Hollow shaft for a servo motor: 6,000 rpm, 1.9 N m peak, 300 a year. Stations in mm from its front end.

- Inside: a 22 mm tube turns slowly; it may not be touched. Gear grease at the front must not creep along it.
- 4.7 to 13.7: gear input, bore 28, stopped at its rear; key 2 × 2 × 8. In front, a 0.5 shim and a 28 × 1.5 circlip.
- 14.5 to 18.5: lip seal for a 30 shaft.
- 22 to 29 and 79.5 to 86.5: ball bearings 30 × 42 × 7, fitted from the front and the rear, stopped on their inner sides.
- 30.5 to 54.5: rotor, bore 38, bonded on from the rear against a stop.
- 64.9 to 67.4: brake disc with a 35 hexagon, slid on from the rear, 1.5 N m.
- 86.5 to 91: encoder hub, pressed on.

Bore and bearings set this shaft, since torque hardly strains it: 1.9 N m gives about 1 MPa in the nose. It is 42CrMo4, turned, with the seal track hardened, then track and journals ground in one holding. The track is plunge ground, since spiral marks would pump grease past the lip.

The bore is 23 mm, 0.5 mm clear of the tube. Over the first 12 mm it closes to 22.4 mm. That 0.2 mm gap holds grease back without rubbing.

The nose is 28 mm. The keyseat leaves 1.3 mm of wall at its thinnest, ample for this torque. The seal runs on 29.9 mm, so the front bearing slides over the track without scratching it before it meets its 30.01 mm journal.

A 41 mm collar stops the rotor, whose 37.9 mm seat leaves room for adhesive. The hexagon is milled from the same diameter, so the rotor passes over it. Its rear end tapers to 34 mm, below the flats, and leads the brake disc on.

The model, in FreeCAD:

```python
"""Motor shaft, with its front end at z = 0 and its rear toward +z. Names that end in _AT count from a face 31 mm in front of that end."""

import math

import FreeCAD as App
import Part
from FreeCAD import Vector

BEARING_PRESS = 0.01  # k5 seat
BOND = 0.1  # room for adhesive, on the diameter
EDGE = 0.3  # broken edge
LEAD = 0.5  # lead-in of a fit
CUP_AT = 16.5
CUP_L = 27
WAVE_W = 7.2
WAVE_INSET = 0.5
PLUG_L = 9
PLUG_CAM_L = 7.3
SHIM_T = 0.5
KEY_W = 2
KEY_L = 8
KEYSEAT_DEPTH = 1.2
CLIP_GROOVE_D = 26.6
CLIP_GROOVE_W = 1.6
SHIELD_WALL_T = 1.5
GEAR_SEAL_W = 4
BEARING_BORE = 30
BEARING_W = 7
WASHER_H = 2
STATOR_AT = 61.5
ROTOR_BORE = 38
SHAFT_AT, SHAFT_L, SHAFT_BORE, NOSE_D, ABUTMENT_D, COLLAR_D, COLLAR_L = 31, 91, 23, 28, 34, 41, 1
TRACK_D = 29.9  # the gear seal's track, which the front bearing passes without touching
HEXAGON_AF, HEXAGON_AT, HEXAGON_L, HEXAGON_LEAD_L = 35, 94, 12.5, 3.5  # drives the brake disc; its end tapers to below the flats
GAP_SEAL_D, GAP_SEAL_L = 22.4, 12  # the nose closes round the tube without touching it, and flings the grease back into the gear
BRAKE_PILOT_L = 2.1
END_PLAY = 0.1  # room between the brake and the rear bearing's outer ring
PLATE_AT = 112.5
CUP_RIM_AT = CUP_AT + CUP_L
WAVE_AT = CUP_RIM_AT - WAVE_INSET - WAVE_W
PLUG_AT = WAVE_AT + WAVE_W - PLUG_CAM_L
SHIM_AT = PLUG_AT - SHIM_T
GEAR_SEAL_AT = PLUG_AT + PLUG_L + 0.8
WASHER_AT = GEAR_SEAL_AT + GEAR_SEAL_W + SHIELD_WALL_T
FRONT_BEARING_AT = WASHER_AT + WASHER_H
REAR_BEARING_AT = PLATE_AT - BRAKE_PILOT_L + END_PLAY
KEY_Z = PLUG_AT + PLUG_L / 2 - SHAFT_AT
CLIP_GROOVE_Z = SHIM_AT - CLIP_GROOVE_W - SHAFT_AT
JOURNAL_D = BEARING_BORE + BEARING_PRESS
NOSE_Z, FRONT_JOURNAL_Z, ROTOR_Z = PLUG_AT + PLUG_L - SHAFT_AT, FRONT_BEARING_AT + BEARING_W - SHAFT_AT, STATOR_AT - SHAFT_AT
TRACK_END_Z, HEXAGON_Z, REAR_JOURNAL_Z = WASHER_AT - SHAFT_AT, HEXAGON_AT - SHAFT_AT, REAR_BEARING_AT - SHAFT_AT
SHAFT_OUTSIDE = [(NOSE_D, 0, LEAD), (NOSE_D, NOSE_Z), (TRACK_D, NOSE_Z, EDGE), (TRACK_D, TRACK_END_Z), (JOURNAL_D, TRACK_END_Z + LEAD),
                 (JOURNAL_D, FRONT_JOURNAL_Z), (ABUTMENT_D, FRONT_JOURNAL_Z), (ABUTMENT_D, ROTOR_Z - COLLAR_L), (COLLAR_D, ROTOR_Z - COLLAR_L, EDGE), (COLLAR_D, ROTOR_Z, EDGE),
                 (ROTOR_BORE - BOND, ROTOR_Z), (ROTOR_BORE - BOND, HEXAGON_Z + HEXAGON_L - HEXAGON_LEAD_L), (ABUTMENT_D, HEXAGON_Z + HEXAGON_L), (ABUTMENT_D, REAR_JOURNAL_Z, EDGE),
                 (JOURNAL_D, REAR_JOURNAL_Z), (JOURNAL_D, SHAFT_L, EDGE)]
SHAFT_INSIDE = [(GAP_SEAL_D, 0, LEAD), (GAP_SEAL_D, GAP_SEAL_L), (SHAFT_BORE, GAP_SEAL_L + 0.2), (SHAFT_BORE, SHAFT_L, EDGE)]


def half_section(outside, inside):
    """The face that a turned piece is revolved from."""
    points = outside + inside[::-1]
    corners = [Vector(p[0] / 2, 0, p[1]) for p in points]
    outline = []
    for i, corner in enumerate(corners):
        if len(points[i]) == 3:
            size = points[i][2]
            for neighbour in (corners[i - 1], corners[(i + 1) % len(corners)]):
                outline.append(corner + (neighbour - corner).normalize() * size)
        else:
            outline.append(corner)
    return Part.Face(Part.makePolygon(outline + [outline[0]]))


def ring_section(bore, d, z, length):
    """The face of a plain ring or groove."""
    return half_section([(d, z), (d, z + length)], [(bore, z), (bore, z + length)])


def turned(section):
    """The section revolved about the shaft's axis."""
    return section.revolve(Vector(0, 0, 0), Vector(0, 0, 1), 360)


def keyseat():
    """The round-ended cutter of the keyseat, from its floor out past the nose."""
    x, r = NOSE_D / 2 - KEYSEAT_DEPTH, KEY_W / 2
    front, rear = KEY_Z - KEY_L / 2 + r, KEY_Z + KEY_L / 2 - r
    outline = Part.Wire([
        Part.LineSegment(Vector(x, -r, front), Vector(x, -r, rear)).toShape(),
        Part.Arc(Vector(x, -r, rear), Vector(x, 0, rear + r), Vector(x, r, rear)).toShape(),
        Part.LineSegment(Vector(x, r, rear), Vector(x, r, front)).toShape(),
        Part.Arc(Vector(x, r, front), Vector(x, 0, front - r), Vector(x, -r, front)).toShape(),
    ])
    return Part.Face(outline).extrude(Vector(2 * KEYSEAT_DEPTH, 0, 0))


def hexagon_surround():
    """What is milled away round the hexagon."""
    r = HEXAGON_AF / 2 / math.cos(math.pi / 6)
    corners = [Vector(r * math.cos(i * math.pi / 3), r * math.sin(i * math.pi / 3), HEXAGON_Z) for i in range(6)]
    hexagon = Part.Face(Part.makePolygon(corners + [corners[0]])).extrude(Vector(0, 0, HEXAGON_L))
    return Part.makeCylinder(ROTOR_BORE, HEXAGON_L, Vector(0, 0, HEXAGON_Z)).cut(hexagon)


shaft = turned(half_section(SHAFT_OUTSIDE, SHAFT_INSIDE))
shaft = shaft.cut(turned(ring_section(CLIP_GROOVE_D, NOSE_D, CLIP_GROOVE_Z, CLIP_GROOVE_W)))
shaft = shaft.cut(keyseat())
shaft = shaft.cut(hexagon_surround())

result = shaft
Part.show(result)
```
